Frame of a thumb-sized solar toy car, 300,000 a year. Datum: table level, midway between the axles; x rearward, y right, z up; mm.

- Front axle: 1.2 diameter, x -10.25, z 3.8; wheel hubs end at y ±5.8.
- Rear axle: 1.2 diameter, x 10.25, z 5.2; left hub ends at y -7.1, a 6.3 gear starts at y 5.3. Axles turn freely and go in sideways.
- Motor: 6 diameter can, y -6 to 4, axis x 11.75, z 9.33; enters from above. A 3.75 pinion starts at y 5.3.
- Post: 12.6 cup, bore 10.4, centre x 0.7, seated at z 5.4. Two hooks, 1.8 wide behind and 2.4 in front, 1 thick, catch outward 2.6 from its centre, 0.85 below the seat; barbs project 0.35.
- Panel underside: z 12.8.
- Push on post: 20 N.
- Sun, 60 °C.

Two axles and a motor lie across the frame, and at this volume I want a mould that simply opens and shuts. So each axle runs in four half bearings, two open upward and two open downward, staggered across the car. All of them draw along z. Their bore is 1.4 mm, for 0.2 mm of play.

PA6 injection moulding suits thin walls that must flex. The motor lies in a seat of its own 6 mm, which fixes the gear centres. Two jaws 4 mm long narrow to 5.4 mm above it, so the can snaps in and is pressed down. Cheeks at both ends leave it 0.2 mm of float; the right one stops below the pinion.

The push runs from the post into a 0.7 mm floor, which would be overstressed alone. Two keels, 0.8 mm wide and 1.7 mm deep, carry it to the axles. A 10.2 mm spigot centres the post, and slots of unlike width take its hooks. The bumper stands ahead of the front wheels and meets a wall first.

CAD program (CadQuery, mm):

```python
"""Chassis."""

import math
import cadquery as cq

WHEELBASE = 20.5
FRONT_TYRE_D, REAR_TYRE_D = 7.6, 10.4
FRONT_X, FRONT_Z = -WHEELBASE / 2, FRONT_TYRE_D / 2
REAR_X, REAR_Z = WHEELBASE / 2, REAR_TYRE_D / 2
AXLE_D = 1.2
BEARING_D = AXLE_D + 0.2  # running fit
DRAFT = 1
CORNER_R = 0.2
BORE_LEAD = 0.15
SHUT_OFF = 3  # the slope of openings in which the two halves of a mould meet
MODULE = 0.3
PINION_TEETH, GEAR_TEETH = 10, 19
MESH_ROOM = 0.05  # half of what the axle can rise in its bearings
CENTRES = MODULE * (PINION_TEETH + GEAR_TEETH) / 2 + MESH_ROOM
MOTOR_D = 6
MOTOR_L = 10  # with its cap
MOTOR_ANGLE = 70  # from the rear axle, above the horizontal
MOTOR_X = REAR_X + CENTRES * math.cos(math.radians(MOTOR_ANGLE))
MOTOR_Z = REAR_Z + CENTRES * math.sin(math.radians(MOTOR_ANGLE))
WALL, BUMPER_WALL = 0.7, 0.6
BEARING_WALL = 0.8  # bearers, cheeks, ribs and the motor's cradle
FLOOR_Z = 4.7
FLOOR_TOP = FLOOR_Z + WALL
NOSE_X, NOSE_W = -16.3, 11
PAN_X, PAN_W, PAN_BEVEL = -5.7, 13.6, 0.3
BUMPER_L, BUMPER_TOP, BUMPER_EDGE_R, CHIN_R = 3.4, 7.3, 0.15, 0.3
LUG_L, LUG_W, LUG_TOP = 0.9, 4.4, 5.7
WINDOW_X, WINDOW_L, WINDOW_W = -15.2, 2.5, 5.2
DECK_X, DECK_W, DECK_TOP = -11.7, 4.6, 6.4
DIMPLE_X, DIMPLE_D, DIMPLE_DEPTH = -7.5, 0.7, 0.1
SEAM_X, SEAM_STEP = -6.2, 0.1  # the deck steps up to the post
NOSE_MARK_X, NOSE_MARK_Y, NOSE_MARK_D, MARK_DEPTH = -14.7, 3.8, 1.8, 0.05  # round marks of the mould's pins
DECK_MARK_X, DECK_MARK_D = -9.7, 1.3
RIB_X, RIB_TOP = -6.5, 6.3
SLOT_W = 1.8
BEARER_X, BEARER_SLOPE = -15, 58
BEARER_L, BEARER_FOOT_L, BEARER_Z = 7.4, 5.2, 2.4  # inboard of the front wheels
KEEL_X, KEEL_RAMP, KEEL_Z = -12.6, 0.8, 3  # two ribs under the floor
GEAR_BAY_X = 6.3  # the pan ends here beside the gear
CRADLE_R = MOTOR_D / 2 + BEARING_WALL  # the 6 mm motor can lies in a seat of its own size, which fixes the gears' centres
CRADLE_TOP = 10.7
JAW_L, JAW_THROAT, JAW_PRELOAD = 4, 5.4, 0.1  # two jaws snap over the can and press it down into the seat
WEB_X = MOTOR_X - CRADLE_R
AXLE_RELIEF_D = AXLE_D + 0.4
CHEEK_X, CHEEK_END, CHEEK_TOP = 6.5, 12.8, 8.8
STOP_TOP = 7.1  # the right cheek stops the can below the pinion
MOTOR_FLOAT = 0.2  # between the cheeks
KEEPER_D, KEEPER_GAP = BEARING_D + 2 * BEARING_WALL, 1  # a loop under the rear axle, so far inside each cheek
MOTOR_BACK_Y = BEARING_WALL - PAN_W / 2
CRADLE_L = MOTOR_L + MOTOR_FLOAT
STOP_Y = MOTOR_BACK_Y + CRADLE_L
RIGHT_CHEEK_Y = STOP_Y + BEARING_WALL
JAW_Y = MOTOR_BACK_Y + CRADLE_L / 2
BEARER_YS = (NOSE_W / 2, BEARING_WALL - NOSE_W / 2)  # the right faces of each pair of walls
KEEL_YS = (DECK_W / 2, BEARING_WALL - DECK_W / 2)
CHEEK_YS = (RIGHT_CHEEK_Y, MOTOR_BACK_Y)
KEEPER_YS = (STOP_Y - KEEPER_GAP, MOTOR_BACK_Y + KEEPER_GAP + BEARING_WALL)
POST_X = 0.7
POST_D = 12.6
POST_WALL = 1.1
POST_GAP = 0.15
SPIGOT_H, SPIGOT_LEAD, POST_PLAY = 1, 0.3, 0.2  # centres the post
SPIGOT_D = POST_D - 2 * POST_WALL - POST_PLAY
HOOK_X, HOOK_T = 2.6, 1  # two hooks hang inside the post and snap through the floor
HOOKS = ((0, 1.8), (180, 2.4))  # angle and width; the widths differ, so the post goes on one way only
BARB = 0.35


def side_plane(y):
    """A workplane at y with the car's x and z as its axes; it extrudes toward -y."""
    return cq.Workplane("XZ", origin=(0, y, 0))


def block(x, z, length, width, height):
    """A block on the car's centre line, from x backward and from z up."""
    return cq.Workplane(origin=(x, 0, z)).box(length, width, height, centered=(False, True, False))


def slope(degrees):
    return math.tan(math.radians(degrees))


def opening(outline, y, length, tip_z, mouth_z):
    """A side outline, so long across the car about y at its tip, and a little longer toward its mouth."""
    tip, mouth = length / 2, length / 2 + abs(mouth_z - tip_z) * slope(SHUT_OFF)
    across = (
        cq.Workplane("YZ", origin=(-WHEELBASE, 0, 0))
        .polyline([(y - tip, tip_z), (y + tip, tip_z), (y + mouth, mouth_z), (y - mouth, mouth_z)])
        .close()
        .extrude(2 * WHEELBASE)
    )
    return outline.extrude(2 * PAN_W).intersect(across)


def bearing_outline(y, x, z, mouth_z, diameter):
    r = diameter / 2
    return (
        side_plane(y)
        .moveTo(x - r, z)
        .threePointArc((x, z + math.copysign(r, z - mouth_z)), (x + r, z))
        .lineTo(x + SLOT_W / 2, mouth_z)
        .lineTo(x - SLOT_W / 2, mouth_z)
        .close()
    )


def half_bearing(x, y, z, mouth_z):
    """A U for an axle in the wall whose right face lies at y: open toward mouth_z, and led in from the right."""
    bore = bearing_outline(y - BORE_LEAD, x, z, mouth_z, BEARING_D).val()
    lead_in = bearing_outline(y, x, z, mouth_z, BEARING_D + 2 * BORE_LEAD).val()
    notch = opening(
        bearing_outline(PAN_W, x, z, mouth_z, BEARING_D),
        y - BEARING_WALL / 2,
        BEARING_WALL + 2 * BORE_LEAD,
        z + math.copysign(BEARING_D, z - mouth_z),
        mouth_z,
    )
    return cq.Workplane(obj=cq.Solid.makeLoft([bore, lead_in])).union(notch)


def lower_bearings():
    """The halves under the axles, open upward: in the front bearers and in the rear keepers."""
    return [half_bearing(FRONT_X, y, FRONT_Z, FLOOR_Z) for y in BEARER_YS] + [half_bearing(REAR_X, y, REAR_Z, CHEEK_TOP) for y in KEEPER_YS]


def upper_bearings():
    """The halves over the axles, open downward, which carry the car: in the keels and in the cheeks."""
    return [half_bearing(FRONT_X, y, FRONT_Z, KEEL_Z) for y in KEEL_YS] + [half_bearing(REAR_X, y, REAR_Z, FLOOR_Z) for y in CHEEK_YS]


def jaw_window():
    """The room between and under the jaws. It is open below, and leaves the rear jaw as a springy bar."""
    r, grip_z, sill_z = MOTOR_D / 2, MOTOR_Z - JAW_PRELOAD, 2 * MOTOR_Z - CRADLE_TOP
    lip = math.acos(JAW_THROAT / MOTOR_D)  # the angle over which the jaws hold the can
    lip_z = grip_z + r * math.sin(lip)
    mid_x, mid_z = r * math.cos(lip / 2), grip_z + r * math.sin(lip / 2)
    outline = (
        side_plane(PAN_W)
        .moveTo(web_back(FLOOR_Z), FLOOR_Z)
        .lineTo(MOTOR_X + CRADLE_R, FLOOR_Z)
        .lineTo(MOTOR_X + CRADLE_R, sill_z)
        .lineTo(MOTOR_X + r, sill_z)
        .lineTo(MOTOR_X + r, grip_z)
        .threePointArc((MOTOR_X + mid_x, mid_z), (MOTOR_X + JAW_THROAT / 2, lip_z))
        .lineTo(MOTOR_X + JAW_THROAT / 2, grip_z + CRADLE_R)
        .lineTo(MOTOR_X - JAW_THROAT / 2, grip_z + CRADLE_R)
        .lineTo(MOTOR_X - JAW_THROAT / 2, lip_z)
        .threePointArc((MOTOR_X - mid_x, mid_z), (MOTOR_X - r, grip_z))
        .close()
    )
    return opening(outline, JAW_Y, JAW_L, CRADLE_TOP, FLOOR_Z)


def web_back(z):
    return MOTOR_X - MOTOR_D / 2 - (MOTOR_Z - JAW_PRELOAD - z) * slope(DRAFT)


web_foot = WEB_X - (MOTOR_Z - FLOOR_TOP) * slope(DRAFT)
web_heel, web_head = (web_back(FLOOR_Z), FLOOR_Z), (web_back(MOTOR_Z), MOTOR_Z)
bearer_foot = BEARER_X + (FLOOR_Z - BEARER_Z) / slope(BEARER_SLOPE)

# floor: the narrow nose with its window and axle slots, and the wide pan
chassis = (
    block(NOSE_X, FLOOR_Z, GEAR_BAY_X - NOSE_X, NOSE_W, WALL)
    .cut(block(WINDOW_X, FLOOR_Z, WINDOW_L, WINDOW_W, WALL).edges("|Z").fillet(CORNER_R))
    .edges(
        cq.selectors.BoxSelector(
            (WINDOW_X - 0.1, -WINDOW_W, FLOOR_TOP - 0.1),
            (WINDOW_X + WINDOW_L + 0.1, WINDOW_W, FLOOR_TOP + 0.1),
            boundingbox=True,
        )
    )
    .fillet(BUMPER_EDGE_R)
)
axle_slots = (
    cq.Workplane(origin=(FRONT_X, 0, FLOOR_Z))
    .rarray(1, (NOSE_W + DECK_W) / 2, 1, 2)
    .rect(SLOT_W, (NOSE_W - DECK_W) / 2)
    .extrude(WALL)
)
pan = (
    side_plane(PAN_W / 2)
    .polyline([(PAN_X, FLOOR_TOP), (PAN_X + PAN_BEVEL, FLOOR_Z), (GEAR_BAY_X, FLOOR_Z), (GEAR_BAY_X, FLOOR_TOP)])
    .close()
    .extrude(PAN_W)
)
chassis = chassis.cut(axle_slots).union(pan)

# bumper with its rounded edges, its lug, and the marks in its floor
bumper_h = BUMPER_TOP - FLOOR_TOP
bumper = block(NOSE_X, FLOOR_TOP, BUMPER_L, NOSE_W, bumper_h).cut(
    block(NOSE_X + BUMPER_WALL, FLOOR_TOP, BUMPER_L, NOSE_W - 2 * BUMPER_WALL, bumper_h).edges("|Z").fillet(CORNER_R)
)
chassis = (
    chassis.union(bumper)
    .edges(cq.selectors.NearestToPointSelector((NOSE_X, 0, FLOOR_Z)))
    .fillet(CHIN_R)
    .edges(">Z")
    .fillet(BUMPER_EDGE_R)
    .union(block(NOSE_X - LUG_L, LUG_TOP - WALL, LUG_L, LUG_W, WALL))
)
nose_marks = (
    cq.Workplane(origin=(0, 0, FLOOR_TOP))
    .pushPoints([(NOSE_MARK_X, side * NOSE_MARK_Y) for side in (-1, 1)])
    .circle(NOSE_MARK_D / 2)
    .extrude(-MARK_DEPTH)
)
chassis = chassis.cut(nose_marks)

# cross rib, and the deck that bridges the axle slot
chassis = chassis.union(block(RIB_X, FLOOR_TOP, WALL, NOSE_W, RIB_TOP - FLOOR_TOP))
post_room = cq.Workplane(origin=(POST_X, 0, FLOOR_Z)).circle(POST_D / 2 + POST_GAP).extrude(DECK_TOP)
for x, top in ((DECK_X, DECK_TOP), (SEAM_X, DECK_TOP + SEAM_STEP)):
    chassis = chassis.union(block(x, FLOOR_TOP, POST_X - x, DECK_W, top - FLOOR_TOP).cut(post_room))
for x, diameter, depth in ((DIMPLE_X, DIMPLE_D, DIMPLE_DEPTH), (DECK_MARK_X, DECK_MARK_D, MARK_DEPTH)):
    chassis = chassis.cut(cq.Workplane(origin=(x, 0, DECK_TOP)).circle(diameter / 2).extrude(-depth))
chassis = chassis.cut(  # the deck is hollow from below
    block(DECK_X + WALL, FLOOR_Z, RIB_X - DECK_X - WALL, DECK_W - 2 * BEARING_WALL, DECK_TOP - FLOOR_TOP)
    .edges("|Z")
    .fillet(CORNER_R)
)

# spigot for the post, and the slots for its hooks
spigot = (
    cq.Workplane(origin=(POST_X, 0, FLOOR_TOP))
    .circle(SPIGOT_D / 2)
    .circle(SPIGOT_D / 2 - WALL)
    .extrude(SPIGOT_H)
    .faces(">Z")
    .edges(cq.selectors.RadiusNthSelector(-1))
    .chamfer(SPIGOT_LEAD)
)
spigot_room = SPIGOT_D / 2 + 0.1
chassis = (
    chassis.union(spigot)
    .edges(
        cq.selectors.BoxSelector(
            (POST_X - spigot_room, -spigot_room, FLOOR_TOP - 0.1),
            (POST_X + spigot_room, spigot_room, FLOOR_TOP + 0.1),
            boundingbox=True,
        )
    )
    .fillet(CORNER_R)
)
hook_slot_l = HOOK_T + BARB + POST_PLAY
for angle, width in HOOKS:
    chassis = chassis.cut(
        block(HOOK_X - hook_slot_l, FLOOR_Z, hook_slot_l, width + POST_PLAY, WALL)
        .rotate((0, 0, 0), (0, 0, 1), angle)
        .translate((POST_X, 0, 0))
    )

# bearers under the nose
for y in BEARER_YS:
    chassis = chassis.union(
        side_plane(y)
        .polyline([(BEARER_X, FLOOR_Z), (bearer_foot, BEARER_Z), (bearer_foot + BEARER_FOOT_L, BEARER_Z), (BEARER_X + BEARER_L, FLOOR_Z)])
        .close()
        .extrude(BEARING_WALL)
    )

# keels: they carry a finger's push on the panel from the post to both axles
for y in KEEL_YS:
    chassis = chassis.union(
        side_plane(y)
        .polyline([(KEEL_X, FLOOR_Z), (KEEL_X + KEEL_RAMP, KEEL_Z), (GEAR_BAY_X, KEEL_Z), web_heel])
        .close()
        .extrude(BEARING_WALL)
    )

# motor cradle: a trough on a web
web = (
    side_plane(STOP_Y)
    .polyline([(GEAR_BAY_X, FLOOR_Z), web_heel, web_head, (WEB_X, MOTOR_Z), (web_foot, FLOOR_TOP), (GEAR_BAY_X, FLOOR_TOP)])
    .close()
    .extrude(CRADLE_L)
)
root_z = MOTOR_Z - math.sqrt(CRADLE_R**2 - (MOTOR_D / 2) ** 2)
cradle = (
    side_plane(STOP_Y)
    .moveTo(MOTOR_X, MOTOR_Z)
    .circle(CRADLE_R)
    .extrude(CRADLE_L)
    .union(web)
    .edges(
        cq.selectors.NearestToPointSelector((web_foot, JAW_Y, FLOOR_TOP))
        + cq.selectors.NearestToPointSelector((web_head[0], JAW_Y, root_z))
    )
    .fillet(CORNER_R)
    .cut(side_plane(STOP_Y).moveTo(REAR_X, REAR_Z).circle(AXLE_RELIEF_D / 2).extrude(CRADLE_L))
    .cut(side_plane(STOP_Y).moveTo(MOTOR_X, CRADLE_TOP + CRADLE_R / 2).rect(2 * CRADLE_R, CRADLE_R).extrude(CRADLE_L))
)
chassis = chassis.union(cradle)

# keepers: they hang from the cradle and pass under the rear axle
keeper_r = KEEPER_D / 2
for y in KEEPER_YS:
    chassis = chassis.union(
        side_plane(y)
        .moveTo(*web_heel)
        .lineTo(REAR_X - math.sqrt(keeper_r**2 - (REAR_Z - FLOOR_Z) ** 2), FLOOR_Z)
        .threePointArc((REAR_X, REAR_Z - keeper_r), (REAR_X + keeper_r, REAR_Z))
        .lineTo(MOTOR_X, MOTOR_Z)
        .lineTo(*web_head)
        .close()
        .extrude(BEARING_WALL)
    )

# the motor's seat, on either side of the jaws
for y in (STOP_Y, JAW_Y - JAW_L / 2):
    chassis = chassis.cut(
        side_plane(y)
        .moveTo(MOTOR_X - MOTOR_D / 2, MOTOR_Z)
        .threePointArc((MOTOR_X, MOTOR_Z - MOTOR_D / 2), (MOTOR_X + MOTOR_D / 2, MOTOR_Z))
        .lineTo(MOTOR_X + MOTOR_D / 2, MOTOR_Z + CRADLE_R)
        .lineTo(MOTOR_X - MOTOR_D / 2, MOTOR_Z + CRADLE_R)
        .close()
        .extrude((CRADLE_L - JAW_L) / 2)
    )
chassis = chassis.cut(jaw_window())

# cheeks: they bear on the rear axle, and the motor lies between them
for y, top in zip(CHEEK_YS, (STOP_TOP, CHEEK_TOP)):
    chassis = chassis.union(
        side_plane(y)
        .polyline([(GEAR_BAY_X, FLOOR_Z), (REAR_X + KEEPER_D / 2, FLOOR_Z), (CHEEK_END, FLOOR_TOP), (CHEEK_END, top), (WEB_X, top),
                   (CHEEK_X, FLOOR_TOP), (GEAR_BAY_X, FLOOR_TOP)])
        .close()
        .extrude(BEARING_WALL)
    )

# each axle runs in four staggered half bearings
for bearing in lower_bearings() + upper_bearings():
    chassis = chassis.cut(bearing)

result = chassis
```
